- Closes the discharge end of a vibrating screen box and leads finished workpieces from the deck into a bin 380 mm high. The box can dip 15 mm under load.
- Heights are from the floor; lengths run forward from the ends of the side walls.
- Side walls: outer faces 536 mm apart, 210 mm high at the bottom, where they are bent to a 6 mm outer radius. Between 325 and 450 mm they step inward by 23 mm, and these hollows must be closed at the end.
- Above that, the walls run 113 mm forward as cheeks, 530 mm apart inside. Their lower edges fall forward at 12 degrees from 456 mm.
- Deck: top at 467 mm, front edge 11 mm behind the wall ends. Workpieces must not meet an upward step, even with 4 mm of lining on the chute.
- The box's floor ends here, its underside 272 to 286 mm high.
- Worst load on the chute: 40 kg under 2.1 g of upright shaking, 1.2 kN.
- Yearly need: 60.

Workpieces cross from the deck to the chute here, so I make end wall and chute floor from one 3 mm S235 sheet with a single fold between them. No seam lies in their way.

The floor falls at 12 degrees along the cheeks' lower edges. Its lip has its underside at 432 mm, which leaves 37 mm over the bin when the box dips. At the fold, even the full 4 mm of lining would reach only 463 mm, 4 mm below the deck's top, so parts step down.

Below 450 mm the plate is 536 mm wide. It covers the ends of the side walls and closes their hollows. Above, it narrows to 530 mm to fit between the cheeks. The bottom corners are rounded to 6 mm, like the bends of the walls behind them.

If the cheeks gave no support, 1.2 kN in the middle of the 109 mm floor would stress the fold to 1,216 x 54.5 / (530 x 3² / 6) = 83 N/mm². Welded along both sides, it sees less.

CAD program (CadQuery, mm):

```python
"""Front plate. The discharge wall, folded over into the floor of the parts chute."""

import math
import cadquery as cq


def sin(degrees):
    return math.sin(math.radians(degrees))


def cos(degrees):
    return math.cos(math.radians(degrees))


def tan(degrees):
    return math.tan(math.radians(degrees))


SHEET, BEND = 3, 3  # sheet of the box, and its inner bend radius
BOX_X = 268
BOX_LOW = 210
INNER_X = BOX_X - SHEET
WAIST_TOP = 450
CHUTE_REACH = 113
CHUTE_SLOPE = 12
CHUTE_ROOT_Z = WAIST_TOP + SHEET + BEND


def chute_z(y, depth=0):
    """Height of the parts chute, depth above its underside."""
    return CHUTE_ROOT_Z + y * tan(CHUTE_SLOPE) + depth / cos(CHUTE_SLOPE)


tip = 1 - CHUTE_REACH
upper_tip = tip - SHEET * sin(CHUTE_SLOPE)

folded = (
    cq.Workplane("YZ")
    .polyline([
        (tip, chute_z(tip)),
        (-SHEET, chute_z(-SHEET)),
        (-SHEET, BOX_LOW),
        (0, BOX_LOW),
        (0, chute_z(0, SHEET)),
        (upper_tip, chute_z(upper_tip, SHEET)),
    ])
    .close()
    .extrude(INNER_X, both=True)
    .edges(cq.selectors.NearestToPointSelector((0, -SHEET, chute_z(-SHEET))))
    .fillet(BEND)
    .edges(cq.selectors.NearestToPointSelector((0, 0, chute_z(0, SHEET))))
    .fillet(SHEET + BEND)
)

wall = (
    cq.Workplane("XY", origin=(0, -SHEET, BOX_LOW))
    .box(2 * BOX_X, SHEET, WAIST_TOP - BOX_LOW, centered=(True, False, False))
)

plate = folded.union(wall).edges("|Y").edges("<Z").fillet(SHEET + BEND)

result = plate
```
